Two small pumps feed a drone's spray nozzles, and this is the chamber of one. A rubber impeller with six vanes, 31.6 mm across when free and 18 mm wide, turns at 3,600 rpm on a shaft square to a flat plate. The plate's face is the datum. The plate has M3 screws at ±16 mm both ways from the shaft, and an O-ring groove from 31.8 to 36 mm across that the housing must cover. To pump, the vanes must be bent further on one side, between outlet and inlet, over at least one vane pitch. The outlet elbow screws in sideways, M14 x 1.5, on a face 27 mm from the shaft and 9 mm above the plate. The suction hose comes parallel to the shaft, 10.5 mm off it on the far side, and fits a tail of 11 to 12 mm. Output is 7.5 L/min of pesticide at 1.5 bar; 6,000 a year.

The vanes seal against the wall, so the chamber must keep its size when wet. PBT-GF30 takes up hardly any water, unlike nylon, and moulds the whole housing in one piece with a side core for the outlet and two slides that close round the suction tail. Its bead stands 0.2 mm proud of the neck behind it, too much for this stiff plastic to be pulled straight out of the mould.

The bore is 30.2 mm, which folds each vane in by 0.7 mm and holds it to the wall. On one side a cam stands in by a further 1.7 mm and keeps its full height over 60 degrees, one pitch of six vanes, so a bent vane always closes the way back from outlet to inlet. The chamber is 18 mm deep, equal to the impeller, whose rubber wipes both ends.

At 1.5 bar, acting out to the edge of the O-ring's groove, the liquid lifts the housing with at most 0.15 MPa x 1,018 mm² = 153 N. Four screws through a 41 mm square flange, 4 mm thick, carry it. The 38 mm body covers the O-ring. The suction tail has a bore of 8.2 mm at its narrowest and a small bead that holds the hose.

The part in build123d (millimetres):

```python
"""Pump housing. z runs along the shaft, away from the plate, whose face is at z = 5; the outlet looks to +x."""

import math
from build123d import *

PUMP_SCREW = 16
PUMP_PLATE = 5
PUMP_L = 22
PUMP_PORT = (27, 14)
PUMP_INLET_X = -10.5
ELBOW_THREAD = 14


def polar(r, degrees):
    return r * math.cos(math.radians(degrees)), r * math.sin(math.radians(degrees))


def signs(x, y):
    return [(i * x, j * y) for i in (-1, 1) for j in (-1, 1)]


def facing(at, way, x_dir=None):
    """A place whose z looks along way."""
    return Plane(origin=at, z_dir=way, x_dir=x_dir).location


def disc(d, x=0, y=0):
    with BuildSketch() as sketch:
        with Locations((x, y)):
            Circle(d / 2)
    return sketch.face()


def outline(*corners):
    """A polygon; a third number rounds that corner."""
    with BuildSketch() as sketch:
        Polygon(*[c[:2] for c in corners], align=None)
        for c in corners:
            if len(c) > 2 and c[2]:
                fillet(sketch.vertices().sort_by_distance((*c[:2], 0))[0], c[2])
    return sketch.face() if sketch.face().normal_at().Z > 0 else -sketch.face()


def rect(w, h, r=0, x=0, y=0):
    return outline(*[(x + i * w / 2, y + j * h / 2, r) for i, j in ((-1, -1), (1, -1), (1, 1), (-1, 1))])


def prism(sketch, z0, z1, taper=0, on=Plane.XY):
    """The sketch extruded from z0, narrowing toward z1 by the draft angle taper."""
    with BuildPart() as part:
        extrude(sketch, amount=abs(z1 - z0), dir=(0, 0, 1))
        if taper:
            draft(part.faces().sort_by(Axis.Z)[1:-1], Plane.XY, taper)
    body = part.solid() if z1 > z0 else part.solid().mirror(Plane.XY)
    return (on.location if isinstance(on, Plane) else on) * Pos(0, 0, z0) * body


def pad(sketch, z0, z1, taper=0, on=Plane.XY):
    add(prism(sketch, z0, z1, taper, on))


def pocket(sketch, z0, z1, taper=0, on=Plane.XY):
    add(prism(sketch, z0, z1, taper, on), mode=Mode.SUBTRACT)


def lathed(*profile, on=Plane.XY):
    """The (r, z) profile revolved about z."""
    section = Plane.XZ * outline(*profile)
    with BuildPart() as part:
        revolve(section, Axis.Z)
    return (on.location if isinstance(on, Plane) else on) * part.solid()


def turn(*profile, on=Plane.XY, mode=Mode.ADD):
    add(lathed(*profile, on=on), mode=mode)


def holes(d, spots, z0, z1, on=Plane.XY):
    add([prism(disc(d, *spot), z0, z1, 0, on) for spot in spots], mode=Mode.SUBTRACT)


def drilled(table):
    """Jig holes: (place whose z looks out of the hole, diameter, depth, blind)."""
    for place, d, depth, *blind in table:
        turn((0, 1), (d / 2, 1), (d / 2, -depth), (0, -depth - (0.3 * d if blind else 0)), on=place, mode=Mode.SUBTRACT)


PUMP_OUT = facing((PUMP_PORT[0], 0, PUMP_PORT[1]), (1, 0, 0))
PUMP_BORE = 30.2
PUMP_CAM = 1.7
PUMP_TOP = PUMP_PLATE + PUMP_L


def pump_port_core():
    return lathed((0, -17), (6, -17), (6.2, 0), (16, 0), (16, 1), (0, 1), on=PUMP_OUT)


def pump_chamber():
    """The cam, between outlet and inlet, keeps its full height over one pitch of the vanes."""
    r = PUMP_BORE / 2 - PUMP_CAM
    ramp = r / polar(1, 40)[0]
    with BuildSketch() as chamber:
        add(outline(polar(ramp, 160), (0, r / polar(1, 30)[0], r), polar(ramp, 20), (17, -17), (-17, -17)))
        Circle(PUMP_BORE / 2, mode=Mode.INTERSECT)
    return prism(chamber.face(), PUMP_PLATE, PUMP_TOP - 4, 0.55)


def pump_housing_moulding():
    with BuildPart() as housing:
        pad(disc(38), PUMP_PLATE, PUMP_TOP, 1)
        pad(rect(41, 41, 5), PUMP_PLATE, PUMP_PLATE + 4)
        pad(outline((-9.7, PUMP_PLATE), (9.7, PUMP_PLATE), (9.5, PUMP_PORT[1] + 9.6, 9.4), (-9.5, PUMP_PORT[1] + 9.6, 9.4)), 10, PUMP_PORT[0], on=Plane.YZ)
        turn((0, PUMP_TOP - 1), (6, PUMP_TOP - 1), (5.7, PUMP_TOP + 9.5), (5.9, PUMP_TOP + 10.5), (5.3, PUMP_TOP + 14), (0, PUMP_TOP + 14), on=Pos(PUMP_INLET_X, 0, 0))  # suction tail with a bead
        add([pump_chamber(), pump_port_core()], mode=Mode.SUBTRACT)
        pocket(disc(8.6, PUMP_INLET_X), PUMP_TOP - 5, PUMP_TOP + 14, 0.55)
        holes(3.4, signs(PUMP_SCREW, PUMP_SCREW), 0, PUMP_PLATE + 5)
    return housing.part


with BuildPart() as housing:
    add(pump_housing_moulding())
    drilled([(PUMP_OUT, ELBOW_THREAD, 16)])

result = housing.part
```
